A touch screen on a pallet truck's mast needs a carrier that holds it leaning back by 28° and lets its cable through. The datum is the truck's middle, its front face (y) and the floor (z). The mast's front face is at y 233 and 180 mm wide, with M5 threads at x ±50, z 1475 and 1505, and a 32 mm cable hole at z 1590, which clears the 31 mm lip of a grommet that needs a 25 mm seat in the carrier. The screen with its frame weighs 2 kg and measures 328 × 213 mm; the centre of its back lies at y 172, z 1623, with four M4 holes, 200 mm wide by 100 mm high. A small cover closes the view from below and is held by two 4.2 mm tapping screws from underneath, at x ±40, y 212, z 1455. People press the screen with up to 100 N. Dry indoor air; 200 carriers a year.

One blank of 2 mm DC01, laser-cut and bent, links the upright mast to the tilted screen without a weld. Its back lies on the mast and two sides reach forward, cut to the 28° slope. Their front edges turn outward into flanges that take the four M4 screws.

The channel is 150 mm wide, and the flanges reach 110 mm to each side, enough for the 200 mm hole pattern and still hidden behind the screen.

The back runs up to z 1680, past the screen's centre. A press on the middle of the glass therefore pushes it against the mast instead of bending it about the screws. The glass reaches past the back at the top and, further, at the sides: 100 N on its side edge, 88 N of it rearward, acts 93 mm outside the back's flat and tips the carrier with 8.2 N m. The two screws on the far side, 121 mm from where it tips, hold that with about 70 N between them, which is little for M5. The four M5 screws sit low, at z 1475 and 1505. The screen's lower edge is at about z 1529, so a driver reaches them from the front.

A tab bent forward at the bottom, z 1455, has two 3.3 mm holes for the cover's screws. A 25 mm hole seats the grommet.

CAD program (FreeCAD, mm):

```python
"""Screen bracket. A channel on the mast, with two flanges behind the screen and a tab for the chin cover."""

import math
import FreeCAD as App
import Part
from FreeCAD import Vector

CLEAR = {3: 3.4, 3.5: 3.9, 4: 4.5, 4.2: 4.6, 5: 5.5, 6: 6.6, 8: 9, 10: 11, 12: 13.5}  # holes for screws
SHEET_PILOT = {3.5: 2.8, 4.2: 3.3}
SCREEN_HOLE = 25
MAST_Y = 233
SCREEN = (328, 213, 15)
SCREEN_AT = (0, 158.5, 1630)
SCREEN_TILT = 28
VESA = (200, 100)
BRACKET_T, BRACKET_HALF, BRACKET_Y, BRACKET_Z, BRACKET_TOP = 2, 75, 183, 1455, 1680
BRACKET_SCREWS, SCREEN_CABLE_Z, CHIN_SCREW, CHIN_H = (50, (1475, 1505)), 1590, (40, 212), 82
UP = Vector(0, 0, 1)
DOWN = Vector(0, 0, -1)
RIGHT = Vector(1, 0, 0)
REAR = Vector(0, 1, 0)


def corners(w, h, centre=(0, 0)):
    return [(centre[0] + i * w / 2, centre[1] + j * h / 2) for i in (1, -1) for j in (1, -1)]


def each_side(*points):
    """The points, then their mirror images across x = 0."""
    return [*points, *((-x, *rest) for x, *rest in points)]


def outline(*points):
    """A face within the points; a third number rounds that corner; the first corner is sharp."""
    spots = [Vector(p[0], p[1], 0) for p in points]
    edges, last = [], spots[0]
    for before, at, after, point in zip(spots, spots[1:], spots[2:] + spots[:1], points[1:]):
        if len(point) > 2:
            come, go = (at - before).normalize(), (after - at).normalize()
            half, inward = come.getAngle(go) / 2, (go - come).normalize()
            reach = point[2] * math.tan(half)
            start, end = at - come * reach, at + go * reach
            middle = at + inward * (point[2] / math.cos(half) - point[2])
            edges.append(Part.LineSegment(last, start).toShape())
            edges.append(Part.Arc(start, middle, end).toShape())
            last = end
        else:
            edges.append(Part.LineSegment(last, at).toShape())
            last = at
    edges.append(Part.LineSegment(last, spots[0]).toShape())
    return Part.Face(Part.Wire(edges))


def extrude_both(face, amount, place):
    """The face extruded by the amount each way, then put in its place."""
    solid = face.translated(DOWN * amount).extrude(UP * (2 * amount))
    return solid.transformed(place.toMatrix())


def bores(d, depth, places, way):
    """Cylinders for holes, each going in against the way."""
    return [Part.makeCylinder(d / 2, depth, Vector(*p), way * -1) for p in places]


YZ = App.Placement(Vector(0, 0, 0), App.Rotation(Vector(1, 1, 1), 120))
GLASS = App.Placement(Vector(*SCREEN_AT), App.Rotation(RIGHT, 90 - SCREEN_TILT))  # the screen's face, y up it
SCREEN_BACK = App.Placement(GLASS.multVec(Vector(0, 0, -SCREEN[2])), GLASS.Rotation)


def at(up, under):
    """The y and z of a point up the screen's back and under it."""
    p = SCREEN_BACK.multVec(Vector(0, up, -under))
    return p.y, p.z


t, x, span, wide = BRACKET_T, BRACKET_HALF, VESA[1] / 2 + 10, VESA[0] / 2 + 10
profile = outline((MAST_Y, BRACKET_Z + 2 * t + 1), (MAST_Y, BRACKET_TOP), (MAST_Y - 12, BRACKET_TOP),
                  at(span, 4 * t), at(span, 2 * t), at(-span, 2 * t), at(-span, 4 * t),
                  (BRACKET_Y, BRACKET_Z + CHIN_H), (BRACKET_Y, BRACKET_Z + 2 * t + 1))

channel = outline((x, 0), (x, MAST_Y, 2 * t), (-x, MAST_Y, 2 * t), (-x, 0),
                  (-x + t, 0), (-x + t, MAST_Y - t, t), (x - t, MAST_Y - t, t), (x - t, 0)).extrude(UP * BRACKET_TOP)
channel = channel.common(extrude_both(profile, x, YZ))

flanges = []
for side in (1, -1):
    flange = outline((side * wide, t), (side * x, t, t), (side * x, 3 * t),
                     (side * (x - t), 3 * t), (side * (x - t), 0, 2 * t), (side * wide, 0))
    flanges.append(extrude_both(flange, span, App.Placement(SCREEN_BACK.Base, App.Rotation(RIGHT, -SCREEN_TILT))))

tab = outline((CHIN_SCREW[1] - 10, BRACKET_Z), (MAST_Y, BRACKET_Z, 2 * t), (MAST_Y, BRACKET_Z + 4 * t),
              (MAST_Y - t, BRACKET_Z + 4 * t), (MAST_Y - t, BRACKET_Z + t, t), (CHIN_SCREW[1] - 10, BRACKET_Z + t))
tab = extrude_both(tab, CHIN_SCREW[0] + 15, YZ)

bracket = channel.multiFuse([*flanges, tab]).removeSplitter()

holes = bores(CLEAR[4], t, [SCREEN_BACK.multVec(Vector(*p, 0)) for p in corners(*VESA)], SCREEN_BACK.Rotation.multVec(UP))
holes += bores(CLEAR[5], t, each_side(*((BRACKET_SCREWS[0], MAST_Y, z) for z in BRACKET_SCREWS[1])), REAR)
holes += bores(SCREEN_HOLE, t, [(0, MAST_Y, SCREEN_CABLE_Z)], REAR)
holes += bores(SHEET_PILOT[4.2], t, each_side((*CHIN_SCREW, BRACKET_Z)), DOWN)

result = bracket.cut(holes).removeSplitter()
Part.show(result)
```
